- Shields the angle encoder and the cable at the elbow of an outdoor robot's arm.
- Datum: elbow axis at x = z = 0. y runs along the axis toward the cover, and -x toward the shoulder.
- Elbow housing: 74 mm round, its cap's flat face at y = 41. Two M3 screws are available on a 68 mm circle, at 10 and 155 degrees from +x toward +z.
- On the cap: a round step up to y = 44 and an encoder up to y = 49, both within 52 mm diameter. The cable leaves a tube on the axis that ends at y = 50 and needs 8 mm more to bend.
- The cable comes from a 16 mm hole at x = -52, z = -40. That hole is in a barrel 42 mm across, which runs along x with its axis at y = 16, z = -40. A web joins the barrel to the round housing: its flat face is at y = 37, its shoulder end at x = -37, and it reaches up to z = 0.
- Rain, mud and knocks; the joint is bedded in sealant.
- 200 a year.

The cover has to close on a round housing and on a barrel that crosses it lower down. That edge is awkward to mould or bend, and 200 a year do not earn a tool. Sintered PA12 gives it directly, with 2 mm walls and no draft.

Seen from the side it is a teardrop. A 30 mm radius round the axis covers the encoder, and a 12 mm radius covers the cable's hole. The tangents between them make the duct. The roof's inside is at y = 59, which leaves 9 mm above the tube's end for the bend.

The skirt reaches down to y = 33 and is cut to the housing with 0.25 mm of clearance and to the barrel and the web with 0.2 mm, enough for the sealant. The skirt alone would not close everywhere: beyond the web's end at x = -37, between barrel and housing, a triangle of about 18 by 25 mm would stay open below, and rain and mud could reach the cable and the encoder. A 2 mm floor closes that gap, from y = 33 to y = 35, cut 0.2 mm clear of the barrel and of the web's end. The cable's straight way to the axis crosses the floor's corner, so the cable is held aside over the barrel while the cover goes on; 13 mm stay open for it there. Two ears, 2 mm thick, lie on the cap's face under the M3 screws. They stand outside the wall, so the key reaches the screws freely. A 4 mm round on the outer edge helps it slide off obstacles. A sharp edge of the hollow behind it would leave only 1.2 mm of wall where the knocks land, so that edge has a 2 mm round, which keeps the full 2 mm.

The part in CadQuery (millimetres):

```python
"""Elbow cover. Covers the elbow's encoder, and the cable between the barrel's hole and the tube on the elbow's axis."""

import math
import cadquery as cq

CLEARANCE = {2: 2.4, 2.5: 2.9, 3: 3.4, 4: 4.5, 5: 5.5, 6: 6.6}
COVER_WALL = 2
LINK_Y = 16
ELBOW_OFFSET = 40
WORM_BARREL = 42
ELBOW_R = 37
CAP_PCD = 68
COVER_ANGLES = (10, 155)
COVER_Y = 61
CABLE_SLOT_X = -52


def polar(radius, angle, centre=(0, 0)):
    return centre[0] + radius * math.cos(math.radians(angle)), centre[1] + radius * math.sin(math.radians(angle))


def flank(y):
    """Sketch plane in (x, z); it extrudes toward -y."""
    return cq.Workplane("XZ", origin=(0, y, 0))


def shape(y, wall):
    """The outline of a band round the elbow's axis and the cable slot."""
    big, small = 30 - wall, 12 - wall
    slot = (CABLE_SLOT_X, -ELBOW_OFFSET)
    axis = math.degrees(math.atan2(-slot[1], -slot[0]))
    half = math.degrees(math.acos((small - big) / math.hypot(*slot)))
    return (
        flank(y)
        .moveTo(*polar(big, axis - half))
        .threePointArc(polar(big, axis), polar(big, axis + half))
        .lineTo(*polar(small, axis + half, slot))
        .threePointArc(polar(small, axis + 180, slot), polar(small, axis - half, slot))
        .close()
    )


ears = [polar(CAP_PCD / 2, a) for a in COVER_ANGLES]

# it stops at a floor, of which the housing's cuts leave only the part beside the barrel
hollow = (
    shape(COVER_Y - COVER_WALL, COVER_WALL)
    .extrude(COVER_Y - 33 - 2 * COVER_WALL)
    .faces(">Y")
    .edges()
    .fillet(4 - COVER_WALL)  # keeps the wall's thickness behind the outer round
)

housing = flank(41).circle(ELBOW_R + 0.25).extrude(10)
barrel = (
    cq.Workplane("YZ")
    .center(LINK_Y, -ELBOW_OFFSET)
    .circle((WORM_BARREL + 0.4) / 2)
    .extrude(-80)
)
web = (
    cq.Workplane("XY")
    .box(40, WORM_BARREL + 0.4, ELBOW_OFFSET + 0.2, centered=(False, True, False))
    .translate((-ELBOW_R - 0.2, LINK_Y, -ELBOW_OFFSET))
)

cover = (
    shape(COVER_Y, 0)
    .extrude(COVER_Y - 33)
    .faces(">Y")
    .edges()
    .fillet(4)
    .union(flank(43).pushPoints(ears).circle(11 / 2).extrude(2))
    .cut(hollow)
    .cut(housing)
    .cut(barrel)
    .cut(web)
    .cut(flank(43).pushPoints(ears).circle(CLEARANCE[3] / 2).extrude(2))
    .cut(flank(43 + 20).pushPoints(ears).circle(6 / 2).extrude(20))
)

result = cover
```
